Please design the bottom member of a box girder in the frame of a coil transport vehicle. We need 40 a year.

Two upright webs, 20 mm thick and 360 mm apart between centres, stand on it. They are 400 mm high and carry a 15 mm deck plate on top. Three diaphragms between the webs only rest on your part. At each end it joins a bulkhead, and the bulkheads' faces are 1,840 mm apart. On one side, other plates leave 20 mm free beyond the web's outer face.

The coil bends each girder with 116 kN m at mid-length, pulling your part in tension. It works in a hall at -10 to 40 °C.

The part is pure tension plate, so a flat rectangle does the job: 410 x 1,840 x 20 mm in S355, laser cut, with no holes.

The length fills the space between the bulkheads, so both ends can be welded directly. The width is the 380 mm over the webs plus 15 mm on each side. Those strips give the outer fillet welds a ledge to lie on and still stay inside the 20 mm allowed.

The flange lies 417 mm below the middle of the deck plate, so the moment pulls it with 116 / 0.417 = 278 kN. Over 8,200 mm² that is 34 MPa, even if the webs carry nothing. The plate therefore has ample reserve for shock and for the welds across its ends.

CAD program (FreeCAD, mm):

```python
"""Girder flange."""

import FreeCAD as App
import Part
from FreeCAD import Vector

MODULE_Y = 1350
BAY = 820
WEB_T = 20
GIRDER_IN = 135
GIRDER_OUT = 495
FLANGE_LAND = 15
BULKHEADS = (MODULE_Y - (BAY + WEB_T) / 2, MODULE_Y + (BAY + WEB_T) / 2)
GIRDER_L = 2 * BULKHEADS[0] - WEB_T


def flat_plate(width, height, thickness):
    return Part.makeBox(width, height, thickness, Vector(-width / 2, -height / 2, 0))


def make_girder_flange():
    return flat_plate(GIRDER_OUT - GIRDER_IN + WEB_T + 2 * FLANGE_LAND, GIRDER_L, WEB_T)


result = make_girder_flange()
Part.show(result)
```
